A robot's hollow lower arm ends in two open hubs, through which fitters reach the screws inside. Design the lid for one hub.

- Hub: its opening is 294 mm wide, its flat rim about 358 mm outside. Four M8 threads lie on a 326 mm circle.
- A cable bundle of 48 mm passes through the lid on the hub's axis, and twists and slides there as the joint turns.
- Its plugs, 28 mm in diameter, go through first, one at a time.
- A bought split rubber grommet guards the cables. It is made for a 70 mm hole in 3 mm sheet.
- The lid carries no load except a hand leaning on it. A fabric jacket keeps off most of the sand.
- 80 a year.

With no working load, the grommet decides most of this lid: 3 mm sheet with a 70 mm hole in the middle. The hole also lets the 28 mm plugs through before the split grommet goes in.

A flat disc is enough, since the rim is flat and machined. It is laser cut from DC01 sheet and powder coated, and needs no bending or machining.

The disc is 352 mm in diameter. It laps the 294 mm opening by 29 mm all round and stays about 3 mm inside the rim's edge, so nothing projects to chafe the jacket.

Four 9 mm holes on the 326 mm circle take M8 screws, with 1 mm of play to suit the tapped holes. Each has 8.5 mm of sheet between it and the disc's edge.

CAD program (CadQuery, mm):

```python
"""Hub cover."""

import cadquery as cq

CLEAR = {3: 3.4, 4: 4.5, 5: 5.5, 6: 6.6, 8: 9, 10: 11, 12: 13.5, 16: 17.5, 20: 22}

HUB_D = 356
HUB_COVER_T = 3
HUB_HOLE = 70

result = (
    cq.Workplane("XY")
    .circle(HUB_D / 2 - 2)
    .circle(HUB_HOLE / 2)
    .extrude(HUB_COVER_T)
    .cut(
        cq.Workplane("XY")
        .polarArray(326 / 2, 45, 360, 4)
        .circle(CLEAR[8] / 2)
        .extrude(HUB_COVER_T)
    )
)
```
